- One of two pivots on which a saw's motor cradle tilts by 45 degrees. This one only carries; the drive is on the other side.
- Datum: the outer face of the cradle's side plate, on the tilt axis.
- Side plate: 15 thick, with a 40 mm bore and six M8 threads through it on a 68 circle.
- Bearing: angular-contact, 40 x 68 x 15. Its inner ring starts 21 from the datum and is pushed toward the cradle with a light preload.
- The yoke's cheek, which holds the bearing, begins 20 from the datum, so whatever is wider than the bearing's bore in the cheek has to end before that.
- Load at the bearing: 1.5 kN across the axis and 0.5 kN along it.
- Slurry gets in between cradle and cheek.
- 120 a year.

Everything that matters is round and on one axis, so it is turned from C45 bar, with the bearing seat true to the spigot.

A spigot 6 mm long, 0.04 under the 40 mm bore, centres the piece in the side plate. The flange is 90 in diameter and 15 thick, which leaves 5 mm to the cheek. Beyond it a 48 mm shoulder runs out to 21, where the bearing's inner ring bears. Then comes the 40 mm seat, 15 long, exactly as wide as the ring.

Six M8 screws hold the flange. Their heads are sunk 9 mm, because they would otherwise reach the cheek, and 6 mm of steel stays under them. The counterbores end 2.5 mm outside the shoulder.

At the shoulder the load acts 7.5 mm out, which gives 11 N m and about 2 MPa. The bearing sets the size here, not strength. Nickel plating protects it from the slurry.

The model, in CadQuery:

```python
"""Trunnion."""

import cadquery as cq

CLEAR = {3: 3.4, 4: 4.5, 5: 5.5, 6: 6.6, 8: 9, 10: 11, 12: 13.5}
SINK = {5: (10, 6), 6: (11, 7), 8: (15, 9), 10: (18, 11)}

CHEEK_X = 125
MITRE_BEARING = (40, 68, 15)
CRADLE_X = 90
CRADLE_SIDE = 15
TRUNNION_SPIGOT = 40
TRUNNION_FLANGE = (90, 15)
TRUNNION_CIRCLE = 68


def trunnion(*end):
    """From the face that bolts to the cradle: spigot, flange, shoulder and bearing seat"""
    r, seat, flange = MITRE_BEARING[0] / 2, CHEEK_X + 1 - CRADLE_X - CRADLE_SIDE, TRUNNION_FLANGE[0] / 2
    spigot = TRUNNION_SPIGOT / 2 - 0.02
    profile = [
        (0, -6), (spigot - 0.5, -6), (spigot, -5.5), (spigot, 0),
        (flange - 0.5, 0), (flange, 0.5), (flange, TRUNNION_FLANGE[1] - 0.5), (flange - 0.5, TRUNNION_FLANGE[1]),
        (24, TRUNNION_FLANGE[1]), (24, seat),
        (r, seat), (r, seat + MITRE_BEARING[2] - 0.5), (r - 0.5, seat + MITRE_BEARING[2]), *end,
    ]
    return (
        cq.Workplane("XZ")
        .polyline(profile)
        .close()
        .revolve(360, (0, 0), (0, 1))
        .copyWorkplane(cq.Workplane("XY", origin=(0, 0, TRUNNION_FLANGE[1])))
        .polarArray(TRUNNION_CIRCLE / 2, 30, 360, 6)
        .cboreHole(CLEAR[8], *SINK[8], depth=TRUNNION_FLANGE[1])
    )


result = trunnion((0, CHEEK_X + 1 - CRADLE_X - CRADLE_SIDE + MITRE_BEARING[2]))
```
